Design the disposable cover that keeps liquid off 96 magnet rods, carries beads on its outside and stirs the wells. We need 2,000,000 a year.

Datum: centre of the holder's flat seat, 127.76 × 85.48 mm; don't overhang it.
- Rods: 4 mm, flat-ended, 12 × 8 at 9 mm pitch, stopping on contact. Beside their last 10 mm, 0.5 mm of material at most.
- Wells: same grid, 8.2 mm square, 42 mm deep; tips reach the floors.
- Four pockets above the seat at x ±55.5: 3 mm wide, 5 deep, inner walls at y ±38.1, walls leaning in 5°, mouths chamfered 0.5, open outward.
- A latch finger at each, 2.5 wide, 1.5 thick, closes inward to about y ±41, lifting edge 0.55 above the seat; spring 1.5 N closed, 3 N open.

Press-on force 25 N at most; pull-off 10 N over four fingers. Alcohols, DMSO, 100 °C. No leaks.

Ninety-six leak-free tips at two million a year call for one injection moulding. Medical polypropylene stands the alcohols and DMSO, melts well above 100 °C and fills thin walls.

Each sleeve is 43.5 mm long, so it reaches a 42 mm floor with the flange clear of the plate. A 4.6 mm bore end gives the rod 0.3 mm a side, and a 5.4 mm outside leaves a 0.4 mm wall. The outside has 0.75° of draft and the bore 0.5°, so the wall thickens towards the 1.5 mm flange that feeds it.

Four tapered clips fit the pockets. They are stubby, because the fingers do the springing. A notch through the flange under each barb makes room for the finger and lets mould steel form the barb without a slide. The barb's 12° shoulder wedges the flange against the seat. Its ramp, about 38° from the direction of travel, needs some 17 N for all four at a friction of 0.3 with the comb centred. At 2.5 N a clip's stem sees about 8 MPa.

CAD program (CadQuery, mm):

```python
"""Tip comb. Origin: the middle of the flange's open face. The sleeves point to +Z, the clips to -Z."""

from math import radians, tan
import cadquery as cq

PITCH = 9
COLUMNS, ROWS = 12, 8
LENGTH, WIDTH = 127.76, 85.48
FLANGE = 1.5
CORNER_R = 1.2
EDGE_DRAFT = 2
SLEEVE_H = 43.5  # flange to point
SLEEVE_D = 5.4  # at the shoulder of the tip
SLEEVE_DRAFT = 0.75
FLARE_D, FLARE_H = 7.5, 7
TIP_H = 2  # shoulder to point
ROOT_BLEND = 0.3
SHOULDER_BLEND = 0.4
POINT_D, POINT_H, POINT_END_D = 1.8, 0.9, 0.5
WALL = 0.4
BORE_DRAFT = 0.5
FLOOR_DROP = 0.3  # shoulder to the rim of the floor
MOUTH_D = 6.5
LEAD_IN = 0.5
CLIP_X = 55.5
CLIP_W, CLIP_H = 2.8, 4.3
CLIP_DRAFT = 5  # also the angle at which the mould shuts off in the notch
STEM = 1.5
BARB_GAP = 0.3  # open face to the barb's shoulder, at the stem
BARB_ANGLE = 12  # of the shoulder: a wedge that locks itself and takes up the moulding's scatter
BARB_LAND = 0.8  # shoulder to ramp
RAMP_ANGLE = 40
CREST_R, NOSE_R, CLIP_EDGE_R = 2, 1, 0.7
CLIP_ROOT_R = 0.25
NOTCH_W, NOTCH_DEPTH = 3.6, 3
NOTCH_LEAD_IN = 0.6  # catches a latch that stands 1 aside
SLOPE, BORE_SLOPE = tan(radians(SLEEVE_DRAFT)), tan(radians(BORE_DRAFT))
CLIP_SLOPE, BARB_SLOPE, RAMP_SLOPE = (tan(radians(angle)) for angle in (CLIP_DRAFT, BARB_ANGLE, RAMP_ANGLE))
FLARE_Z = FLANGE + FLARE_H
POINT_Z = FLANGE + SLEEVE_H
SHOULDER_Z = POINT_Z - TIP_H
FLOOR_Z = SHOULDER_Z - FLOOR_DROP
CREST_Z = -BARB_GAP - NOTCH_DEPTH * BARB_SLOPE - BARB_LAND
HEEL_Y = -NOTCH_DEPTH - STEM  # from the flange's edge
TIP_R = SLEEVE_D / 2
FLOOR_R = TIP_R - WALL
WAIST_R = TIP_R + (SHOULDER_Z - FLARE_Z) * SLOPE
FOOT_R = FLARE_D / 2 + 2 * ROOT_BLEND  # the sleeve's patch of the flange
FLARE_LEAD = cq.Vector(SLOPE, -1) * (FLARE_H / 2)  # the flare leaves the taper along this tangent
GRID = cq.Workplane("XY").rarray(PITCH, PITCH, COLUMNS, ROWS)
CLIP_PLACES = [cq.Location((0, 0, 0), (0, 0, 1), turn) * cq.Location((x, WIDTH / 2, 0))
               for turn in (0, 180) for x in (-CLIP_X, CLIP_X)]


def blend(before, corner, after, size):
    """The poles of the curve that rounds a corner of a section, from size before it to size after it."""
    start, end = (corner + (toward - corner).normalized() * size for toward in (before, after))
    return start, corner, end


def sleeve():
    """One sleeve before it is bored: root, flare, taper, rounded shoulder, cone and drip point."""
    foot, root, waist = cq.Vector(FOOT_R, FLANGE), cq.Vector(FLARE_D / 2, FLANGE), cq.Vector(WAIST_R, FLARE_Z)
    shoulder, point = cq.Vector(TIP_R, SHOULDER_Z), cq.Vector(POINT_D / 2, POINT_Z - POINT_H)
    shoulder_blend = blend(point, shoulder, waist, SHOULDER_BLEND)
    root_blend = blend(waist + FLARE_LEAD, root, foot, ROOT_BLEND)
    return (
        cq.Workplane("XZ")
        .moveTo(0, POINT_Z)
        .lineTo(POINT_END_D / 2, POINT_Z)
        .lineTo(point.x, point.y)
        .lineTo(shoulder_blend[0].x, shoulder_blend[0].y)
        .bezier(shoulder_blend)
        .lineTo(waist.x, waist.y)
        .tangentArcPoint(root_blend[0], relative=False)
        .bezier(root_blend)
        .lineTo(foot.x, foot.y)
        .lineTo(FOOT_R, 0)
        .lineTo(0, 0)
        .close()
        .revolve(360, (0, 0, 0), (0, 1, 0))
    )


def bore():
    """The room for one rod. It widens less than the outside, so that the melt runs from thick to thin all the way to the tip."""
    return (
        cq.Workplane("XZ")
        .moveTo(0, POINT_Z - POINT_H)
        .lineTo(FLOOR_R, FLOOR_Z)
        .lineTo(FLOOR_R + (FLOOR_Z - FLARE_Z) * BORE_SLOPE, FLARE_Z)
        .tangentArcPoint((MOUTH_D / 2, LEAD_IN), relative=False)
        .lineTo(MOUTH_D / 2 + LEAD_IN, 0)
        .lineTo(0, 0)
        .close()
        .revolve(360, (0, 0, 0), (0, 1, 0))
    )


def clip():
    """Heel, nose and ramp at the flange's edge, rounded into the open face, before the notch frees the barb."""
    crest = (CREST_Z * CLIP_SLOPE, CREST_Z)
    side = (
        cq.Workplane("YZ")
        .polyline([(0, 0), (HEEL_Y, 0), (HEEL_Y + CLIP_H * CLIP_SLOPE, -CLIP_H),
                   (-(CLIP_H + CREST_Z) * RAMP_SLOPE, -CLIP_H), crest])
        .close()
        .extrude(CLIP_W, both=True)
        .edges(cq.selectors.NearestToPointSelector((0, *crest)))
        .fillet(CREST_R)
        .edges("|X and <Z")
        .fillet(NOSE_R)
    )
    top, bottom = CLIP_W / 2, CLIP_W / 2 - CLIP_H * CLIP_SLOPE
    front = (
        cq.Workplane("XZ")
        .polyline([(-top, 0), (top, 0), (bottom, -CLIP_H), (-bottom, -CLIP_H)])
        .close()
        .extrude(PITCH, both=True)
    )
    plate = cq.Workplane("XY").box(PITCH, 2 * PITCH, FLANGE, centered=(True, True, False))
    return (
        side.intersect(front)
        .faces("<X or >X")
        .edges("not >Z")
        .fillet(CLIP_EDGE_R)
        .union(plate)
        .edges(cq.selectors.BoxSelector((-CLIP_W, HEEL_Y - STEM, -0.01), (CLIP_W, STEM, 0.01)))
        .fillet(CLIP_ROOT_R)
        .cut(plate)
    )


def notch():
    """The cut through the flange's edge, with a lead-in at its mouth, down to the barb's sloping shoulder."""
    side, mouth = NOTCH_W / 2, NOTCH_W / 2 + 2 * NOTCH_LEAD_IN
    channel = (
        cq.Workplane("XY", origin=(0, 0, FLANGE))
        .rect(NOTCH_W, 2 * NOTCH_DEPTH)
        .extrude(-CLIP_H, taper=CLIP_DRAFT)
    )
    lead_in = (
        cq.Workplane("XY", origin=(0, 0, FLANGE))
        .polyline([(0, -side - NOTCH_LEAD_IN), (mouth, NOTCH_LEAD_IN), (mouth, NOTCH_DEPTH),
                   (-mouth, NOTCH_DEPTH), (-mouth, NOTCH_LEAD_IN)])
        .close()
        .extrude(-CLIP_H, taper=CLIP_DRAFT)
    )
    above_barb = (
        cq.Workplane("YZ")
        .polyline([(-2 * NOTCH_DEPTH, -BARB_GAP + NOTCH_DEPTH * BARB_SLOPE),
                   (2 * NOTCH_DEPTH, -BARB_GAP - 3 * NOTCH_DEPTH * BARB_SLOPE),
                   (2 * NOTCH_DEPTH, 2 * FLANGE), (-2 * NOTCH_DEPTH, 2 * FLANGE)])
        .close()
        .extrude(PITCH, both=True)
    )
    return channel.union(lead_in).intersect(above_barb).faces("<Z").edges("<Y").fillet(CLIP_ROOT_R)


def flange():
    """The bare plate, drafted from its open face."""
    outline = cq.Sketch().rect(LENGTH, WIDTH).vertices().fillet(CORNER_R)
    return cq.Workplane("XY").placeSketch(outline).extrude(FLANGE, taper=EDGE_DRAFT)


bored_sleeve = sleeve().cut(bore()).val()
latch, gap = clip().val(), notch().val()

comb = flange()
for place in CLIP_PLACES:
    comb = comb.union(latch.moved(place)).cut(gap.moved(place))
comb = comb.cut(GRID.circle(FOOT_R).extrude(FLANGE))
comb = comb.union(GRID.eachpoint(lambda place: bored_sleeve.moved(place), combine=False))

result = comb
```
